Two electrical boxes on a vacuum pump, one facing up and one facing sideways, have lids that a technician may take off and put back, and each joint must keep splashes out to IP54 at 5 to 40 °C. Box and lid share an outline of 116 × 78 mm with 5 mm corner radii; the box's rim is 2.5 mm wide and broadens at the corners to 4 mm inboard of the screws, which lie at (±53, ±34) mm from the centre, each in a round stop 5.6 mm in diameter that holds the lid 1.3 mm above the rim. With one seal to a lid, the pump maker needs 3,000 a year.

The lid's screws pull down onto hard stops, so the seal only has to fill a known 1.3 mm gap. A 2 mm sheet of closed-cell EPDM foam is squeezed by 0.7/2 = 35% there. It gives way under a few small screws, springs back when the lid comes off, and takes up no water.

The seal is a closed frame with the boxes' outline. Its sides are 3.1 mm wide on a 2.5 mm rim, so the rim stays covered if the frame is laid 0.6 mm too far out.

At the corners the frame widens to 5.5 mm inboard of each screw and has a 5.6 mm hole for the stop. Foam thus passes on the inner side of every screw, and water that creeps down a screw still meets the seal. The four stops also locate the soft frame while the lid is put on.

All of it is one flat outline, cut in one stroke on a steel-rule die.

The part in CadQuery (millimetres):

```python
"""Lid gasket."""

import cadquery as cq

SIDES = (-1, 1)
BOX_L = 116
BOX_W = 78
BOX_R = 5
GASKET_T = 2
STOP_D = 5.6
POSTS = [(s * (BOX_L / 2 - BOX_R), t * (BOX_W / 2 - BOX_R)) for s in SIDES for t in SIDES]


def box_room(margin, post):
    """The frame's opening: margin in from the outline, and post inboard of each corner screw."""
    u, v, notch_u, notch_v = BOX_L / 2 - margin, BOX_W / 2 - margin, BOX_L / 2 - BOX_R - post, BOX_W / 2 - BOX_R - post
    return (
        cq.Workplane("XY")
        .rect(2 * u, 2 * notch_v)
        .extrude(GASKET_T)
        .union(cq.Workplane("XY").rect(2 * notch_u, 2 * v).extrude(GASKET_T))
        .edges("|Z")
        .fillet(2)
    )


gasket = (
    cq.Workplane("XY")
    .rect(BOX_L, BOX_W)
    .extrude(GASKET_T)
    .edges("|Z")
    .fillet(BOX_R)
    .cut(box_room(3.1, 5.5))
    .faces(">Z")
    .workplane(origin=(0, 0, 0))
    .pushPoints(POSTS)
    .hole(STOP_D)
)

result = gasket
```
